The service room at one end of a cabinet needs a door. Datum: x along the cabinet from its other end, y from its middle, z from the floor.

- Opening: the end face at x = 1185, y = ±360, with both corners cut off by 58 mm; the sides begin at x = 1084. Height from z = 205 to the worktop's underside at 1063.
- Three hinges on the +y side, each with two M5 screws at x = 1106, at z = 402, 808 and 1011, ±15.
- Two latches, 40 × 36 mm, centred on the other cut corner at z = 312 and 995, each with an M5 screw 48 mm below.
- A hand recess plate meets the door along z = 1013 from y = −174 to 174, then rises to y = ±215 at the top.
- A white liner of 590 × 794 mm must show from outside. It is bonded at (y, z) = (0, 540) and (±190, 742), on spots 35 mm across.
- Two ribs of 3 mm sheet, 22.5 mm deep, are welded in behind the liner at z = 420 and 880, from one cut corner to the other.
- 300 a year.

The liner has to show, so the end face is perforated. The 966 equal holes of 13 mm settle the process: a turret press makes each in one hit, and then the sheet is bent. The liner closes the holes, so they have no airflow duty.

The rows are staggered, 15.5 mm apart with 29 mm between holes, which leaves at least 8 mm of metal. Nine holes are left out to make the three bonding spots.

S235 of 2 mm is enough because the shape stiffens it from top to bottom: two 45° bends at each corner, and flanks that run back 43 mm along the cabinet. Across its width the end face is flat, and there the two ribs tie the corners together. The +y flank carries the hinge screws. The latch windows in the other corner are 0.4 mm larger than the latches.

The door ends at z = 1061, 2 mm under the worktop. Its upper edge follows the hand recess, whose plate is welded in.

The model, in CadQuery:

```python
"""Door."""

from math import hypot, sqrt
import cadquery as cq

CLEAR = {3: 3.4, 4: 4.5, 5: 5.5, 6: 6.6, 8: 9, 10: 11}
LENGTH, HALF, HEIGHT, CORNER = 1185, 360, 1075, 58
TOP_T = 12
UNDER_TOP = HEIGHT - TOP_T
GRIP_INNER = 174
GRIP_OUTER = 215
GRIP_Z = 1013
DECK_Z = 205
DOOR_T = 2
SLIDE_TOPS = [928 - 203 * k for k in range(4)]
DOOR_EDGE, DOOR_TOP = 1084, UNDER_TOP - 2
HINGE_AT = (1078, 361)
HINGE_Z = [SLIDE_TOPS[k] + 83 for k in (3, 1, 0)]
LATCH_Z = (312, 995)
LATCH_LENGTH, LATCH_HALF, LATCH_SCREW = 40, 18, 48
VENT, VENT_PITCH, VENT_ROW, VENT_Z = 13, 29, 15.5, 240
LINER_SPOTS = [(0, 540), (-190, 742), (190, 742)]


def footprint(inset):
    x, y, cut = LENGTH - inset, HALF - inset, CORNER - inset * (2 - sqrt(2))
    return [(inset, -y), (x - cut, -y), (x, cut - y), (x, y - cut), (x - cut, y), (inset, y)]


CORNERS = footprint(0)
INNER_CORNERS = footprint(DOOR_T)
HINGE_HOLES = [z + dz for z in HINGE_Z for dz in (-15, 15)]
HINGE_REACH = 28

VENTS = [(y, z) for j in range(50) for z in [VENT_Z + VENT_ROW * j] for y in (VENT_PITCH * (i - 9.5 + j % 2 / 2) for i in range(20 - j % 2))
         if all(hypot(y - u, z - v) > 24 for u, v in LINER_SPOTS)]
LATCHES = [cq.Plane((LENGTH - CORNER / 2, CORNER / 2 - HALF, z), (0, 0, -1), (1, -1, 0)) for z in LATCH_Z]

field = HALF - CORNER - 10

# One bent side of the door, rounded at both bends
side = (
    cq.Workplane("XY", origin=(0, 0, DECK_Z))
    .polyline([
        (DOOR_EDGE, -HALF), *CORNERS[1:3], (LENGTH, -field),
        (LENGTH - DOOR_T, -field), INNER_CORNERS[2], INNER_CORNERS[1], (DOOR_EDGE, DOOR_T - HALF),
    ])
    .close()
    .extrude(DOOR_TOP - DECK_Z)
)
for corners, radius in ((CORNERS[1:3], 2 * DOOR_T), (INNER_CORNERS[1:3], DOOR_T)):
    for x, y in corners:
        middle = (x, y, (DECK_Z + DOOR_TOP) / 2)
        side = side.edges(cq.selectors.NearestToPointSelector(middle)).fillet(radius)

hinge_side = side.mirror("XZ").cut(
    cq.Workplane("XZ", origin=(0, HALF, 0))
    .pushPoints([(HINGE_AT[0] + HINGE_REACH, z) for z in HINGE_HOLES])
    .circle(CLEAR[5] / 2)
    .extrude(DOOR_T)
)

latch_side = side
for plane in LATCHES:
    latch_side = latch_side.cut(
        cq.Workplane(plane).rect(LATCH_LENGTH + 0.4, 2 * LATCH_HALF + 0.4).extrude(-DOOR_T)
    ).cut(
        cq.Workplane(plane).center(LATCH_SCREW, 0).circle(CLEAR[5] / 2).extrude(-DOOR_T)
    )

# The perforated front, with the grip cut into its top edge
front = (
    cq.Workplane("YZ", origin=(LENGTH - DOOR_T, 0, 0))
    .polyline([
        (-field, DECK_Z), (field, DECK_Z), (field, DOOR_TOP), (GRIP_OUTER, DOOR_TOP), (GRIP_INNER, GRIP_Z),
        (-GRIP_INNER, GRIP_Z), (-GRIP_OUTER, DOOR_TOP), (-field, DOOR_TOP),
    ])
    .close()
    .pushPoints(VENTS)
    .circle(VENT / 2)
    .extrude(DOOR_T)
)

result = front.union(latch_side).union(hinge_side)
```
